Half of a gearbox that drives and suspends the left wheel of a robot vacuum cleaner. Positions are from the axle, rearward and up; depth is outward from the halves' joint.

The axle runs in an 8 x 4 mm bush ending at depth 15.8, inside the wheel's 12.4 mm hair guard. Its 25 mm gear ends at 8.8. A 2 mm gear pin at (14.0, 6.8) ends at 10.6 and carries a 19.2 mm worm wheel. A motor, 24.2 mm round with 18.3 mm flats and an 8 mm front boss, lies from 24.5 to 55.3 at height -5.8. The case pivots at (48, 5) in a 2 mm saddle at depth 12.6. A 9 mm spring stands at (-2, 15), centred on the joint.

The robot rests on the case's top at height 15 with 4.4 N; the chassis floor, at -16, ends its drop. Gear teeth push with 15 N. Build 50,000 yearly.

Bearings, motor and pivot must keep their places to one another, so one ABS moulding holds them all. The wall is 1.6 mm and follows gears and motor closely. Everything opens toward the joint or outward, so no slide is needed.

The bush is pressed into an 11.2 mm boss that reaches out into the wheel's hair guard. This brings the bearing closer to the wheel's load, and hair has to pass a narrow ring to reach it. The gear pin ends in a blind seat, so it can't wander out.

A rib with a half-round cradle holds the motor by its boss, and a window at the rear frees the terminals. The pivot is a 5.4 mm trunnion, 3 mm long, hollow to keep its wall even.

Half of a tapered peg finds the spring. Three lugs take 2.2 mm screws in 1.75 mm pilots, 7 mm deep. The front one also meets the chassis floor and ends the drop.

The model, in FreeCAD:

```python
"""Left outer case. x runs rearward, y up from the ground and z outward from the joint; the axle is at (48, 28)."""

import math
import FreeCAD as App
import Part
from FreeCAD import Vector

DRAFT = 1
RIB_DRAFT = 0.6
SMALL_PILOT = 1.75
PIN = 2
SHAFT = 4
WHEEL_D = 56
AXLE = (48, WHEEL_D / 2)
PIVOT = (96, 33)
TRUNNION = 5.4
CASE_HALF, CASE_WALL = 11, 1.6
WHEEL_MODULE, WORM_WHEEL_TEETH, WHEEL_PINION_TEETH, AXLE_GEAR_TEETH, MESH_ANGLE = 0.6, 30, 12, 40, 26
WORM_D = 7.2
GEAR_END = 8.8
AXLE_COLLAR = (-4.8, -3.6, 5.6)
AXLE_FLAT_FROM = 16
BUSH_D = 8
BUSH_L = 4
BUSH_BOSS = 11.2
IDLER_PIN_FROM = -7.4
IDLER_PIN_L = 18
CASE_LUGS, LUG_R, LUG_INNER, LUG_OUTER = [(30.5, 26), (63.5, 12.8), (102.8, 39.2)], 2.8, 3, 7
WHEEL_SPRING_Y = 46
SPRING_SEAT = 43
PEG = 7.8
PEG_TIP = 3.2
PEG_HIGH = 7
WHEEL_MOTOR = dict(d=24.2, flats=18.3, body=30.8, cap=6, tabs=3.5, shaft=2, shaft_l=10, boss=8, boss_h=2)  # 280 can


def sin(angle):
    return math.sin(math.radians(angle))


def cos(angle):
    return math.cos(math.radians(angle))


def tan(angle):
    return math.tan(math.radians(angle))


def oblong(length, width, r, x=0, y=0):
    if 2 * r >= min(length, width):
        dx, dy = max(length - width, 0) / 2, max(width - length, 0) / 2
        return [(x - dx, y - dy, r), (x + dx, y + dy, r)]
    return [(x + i * (length / 2 - r), y + j * (width / 2 - r), r) for i, j in ((1, -1), (1, 1), (-1, 1), (-1, -1))]


def arc_angles(outline):
    """For each circle: where the outline's normal points as it arrives, and how far it turns there."""
    normals = []
    for (x0, y0, r0), (x1, y1, r1) in zip(outline, outline[1:] + outline[:1]):
        lean = (r0 - r1) / math.hypot(x1 - x0, y1 - y0)
        normals.append(math.degrees(math.atan2(y1 - y0, x1 - x0) - math.acos(round(lean) if abs(abs(lean) - 1) < 1e-9 else lean)))
    return [(a, (b - a) % 360 if r > 0 else -((a - b) % 360)) for (_, _, r), a, b in zip(outline, normals[-1:] + normals, normals)]


def plan(outline, grow=0, z=0):
    """The outline as a wire at height z, grown outward."""
    arcs = [[Vector(x + (r + grow) * cos(a + turn * k), y + (r + grow) * sin(a + turn * k), z) for k in (0, 0.5, 1)]
            for (x, y, r), (a, turn) in zip(outline, arc_angles(outline))]
    edges = []
    for arc, following in zip(arcs, arcs[1:] + arcs[:1]):
        edges.append(Part.Arc(*arc).toShape())
        if (arc[2] - following[0]).Length > 1e-6:
            edges.append(Part.LineSegment(arc[2], following[0]).toShape())
    return Part.Wire(edges)


def drafted(outline, start, end, grow=0, draft=DRAFT):
    """The outline extruded from height start to end, narrowing by the draft as it goes."""
    wires = [plan(outline, grow, start), plan(outline, grow - abs(end - start) * tan(draft), end)]
    return Part.makeLoft(wires, True, True)


def Round(d, start, end, at, draft=0):
    """A post or hole of diameter d at height start, narrowing by the draft toward end."""
    base, way, high = Vector(at[0], at[1], start), Vector(0, 0, end - start), abs(end - start)
    if draft:
        return Part.makeCone(d / 2, d / 2 - high * tan(draft), high, base, way)
    return Part.makeCylinder(d / 2, high, base, way)


WHEEL_CENTRES = WHEEL_MODULE * (WHEEL_PINION_TEETH + AXLE_GEAR_TEETH) / 2
IDLER = (AXLE[0] + WHEEL_CENTRES * cos(MESH_ANGLE), AXLE[1] + WHEEL_CENTRES * sin(MESH_ANGLE))
WORM_Z = IDLER[1] - (WHEEL_MODULE * WORM_WHEEL_TEETH + WORM_D) / 2
MOTOR_Y = IDLER[0] + 10.5
MOTOR_END = MOTOR_Y + WHEEL_MOTOR["body"] + 0.25
MOTOR_ROOM = WHEEL_MOTOR["d"] / 2 + 0.15
GEAR_ROOM = [(*AXLE, 13), (MOTOR_Y - 2.8, WORM_Z - 7, -2.1), (MOTOR_Y + 0.45, WORM_Z - MOTOR_ROOM + 0.6, 0.6),
             (MOTOR_END - 0.6, WORM_Z - MOTOR_ROOM + 0.6, 0.6), (MOTOR_END - 0.6, WORM_Z + MOTOR_ROOM - 0.6, 0.6),
             (MOTOR_Y + 1.8, WORM_Z + MOTOR_ROOM + 2.1, -2.1), (*IDLER, 10.1), (WHEEL_SPRING_Y + 5, SPRING_SEAT + 3, -3 - CASE_WALL),
             (WHEEL_SPRING_Y - 5, SPRING_SEAT - 4, 4 - CASE_WALL)]
BUSH_FACES = (AXLE_COLLAR[0] - 0.2, AXLE_FLAT_FROM - 0.2)


def terminal_window(way):
    return drafted(oblong(6, 19.5, 0.5, MOTOR_END + 1, WORM_Z), 0, way * 4.4, draft=3)


def gear_case_half(way):
    """What both halves share; way is 1 for the outer one and -1 for the inner."""
    face, floor = way * CASE_HALF, way * (CASE_HALF - CASE_WALL)
    half = drafted(GEAR_ROOM, 0, face, CASE_WALL, RIB_DRAFT)
    for (y, z), root in zip(CASE_LUGS, (AXLE, (IDLER[0], WORM_Z), (PIVOT[0] + 2, PIVOT[1]))):
        toward = Vector(root[0] - y, root[1] - z, 0).normalize() * 4.5
        lug = [(y, z, LUG_R), (y + toward.x, z + toward.y, LUG_R - 0.8)]
        half = half.fuse(drafted(lug, 0, LUG_OUTER if way > 0 else -LUG_INNER, draft=RIB_DRAFT)).removeSplitter()
    # its half of the spring's peg
    points = [(0, -1), (PEG / 2, -1), (PEG / 2, 0.6), (PEG_TIP / 2, PEG_HIGH), (0, PEG_HIGH), (0, -1)]
    profile = Part.Face(Part.makePolygon([Vector(WHEEL_SPRING_Y + x, SPRING_SEAT + y, 0) for x, y in points]))
    half = half.fuse(profile.revolve(Vector(WHEEL_SPRING_Y, 0, 0), Vector(0, -way, 0), 180)).removeSplitter()
    half = half.cut(drafted(GEAR_ROOM, 0, floor, draft=RIB_DRAFT))
    # cradle for the motor's boss, and a window for its terminals
    half = half.fuse(drafted(oblong(1.3, 13.4, 0.3, MOTOR_Y - 0.75, WORM_Z + 0.6), 0, floor, draft=-RIB_DRAFT)).removeSplitter()
    half = half.cut(Part.makeCylinder((WHEEL_MOTOR["boss"] + 0.1) / 2, 2, Vector(MOTOR_Y - 2, WORM_Z, 0), Vector(1, 0, 0)))
    half = half.cut(terminal_window(way))
    half = half.fuse(Round(TRUNNION, face, face + way * 3, PIVOT)).removeSplitter()
    return half.cut(Round(2.4, face + way * 3, face, PIVOT))


def bush_seat(face, at):
    """A press seat with a lead-in, below the given height."""
    r = BUSH_D / 2 - 0.02
    seat = Part.makeCylinder(r, BUSH_L, Vector(at[0], at[1], face - BUSH_L))
    return seat.fuse(Part.makeCone(r, r + 0.25, 1.1, Vector(at[0], at[1], face - 1.1)))


case = gear_case_half(1)

case = case.fuse(Round(BUSH_BOSS, BUSH_FACES[1], CASE_HALF, AXLE, -DRAFT)).removeSplitter()
case = case.fuse(Round(7.6, GEAR_END + 0.2, CASE_HALF - 1, AXLE)).removeSplitter()
case = case.cut(bush_seat(BUSH_FACES[1], AXLE))
case = case.cut(Round(SHAFT + 0.6, GEAR_END, BUSH_FACES[1], AXLE))

case = case.fuse(Round(5, GEAR_END + 0.2, CASE_HALF + 1, IDLER)).removeSplitter()
case = case.cut(Round(PIN + 0.03, GEAR_END, IDLER_PIN_FROM + IDLER_PIN_L + 0.2, IDLER))

for lug in CASE_LUGS:
    case = case.cut(Round(SMALL_PILOT, LUG_OUTER, 0, lug, RIB_DRAFT))

result = case.removeSplitter()
Part.show(result)
```
